- Stands between a quadcopter's arm and its top plate, presses the arm down and holds the plate up.
- The faces it touches are parallel and 17 mm apart.
- On its axis an M3 screw comes 8 mm in from below, and another 6 mm in from above.
- The plate above is only 9 mm wide round the screw; the arm below is 13 mm wide. Motor leads squeeze past in between.
- In a crash the arm pushes up on its foot with 484 N.
- 3,200 a year, so it should come off the bar quickly; it is also on show from the side.

Wide ends and a slim middle is what the neighbours ask for, so this is a spool, turned from 6061-T6 bar.

The ends are 8.5 mm across, just inside the 9 mm of plate, to spread the clamping on the arm. Each flange is 2.2 mm thick and runs into the waist over a 2 mm cone, which supports its rim. The waist is 5 mm, so leads can pass.

M3 is tapped right through, which needs one tap pass from one end. The two screws take 8 + 6 = 14 mm of the 17, so their tips stay 3 mm apart. Round the thread the waist has 12.6 mm² left. If it had to carry all of the 484 N, that would be 38 MPa, which is little for this alloy. Both ends are alike, so it can't be fitted upside down.

CAD program (OpenSCAD, mm):

```openscad
// Spool standoff.

$fn = 96;

SPOOL_L = 17;
M3 = 3;
SPOOL_D = 8.5;
SPOOL_WAIST = 5;
SPOOL_FLANGE = 2.2;
SPOOL_CONE = 2;
BREAK = 0.3;  // chamfer on turned ends and mouths

// [radius, height] from the bore mouth out to the waist
half = [
    [M3 / 2, BREAK],
    [M3 / 2 + BREAK, 0],
    [SPOOL_D / 2 - BREAK, 0],
    [SPOOL_D / 2, BREAK],
    [SPOOL_D / 2, SPOOL_FLANGE],
    [SPOOL_WAIST / 2, SPOOL_FLANGE + SPOOL_CONE]
];

module spool() {
    rotate_extrude()
        polygon(concat(
            half,
            [for (i = [len(half) - 1 : -1 : 0]) [half[i][0], SPOOL_L - half[i][1]]]
        ));  // tapped M3 through
}

spool();
```
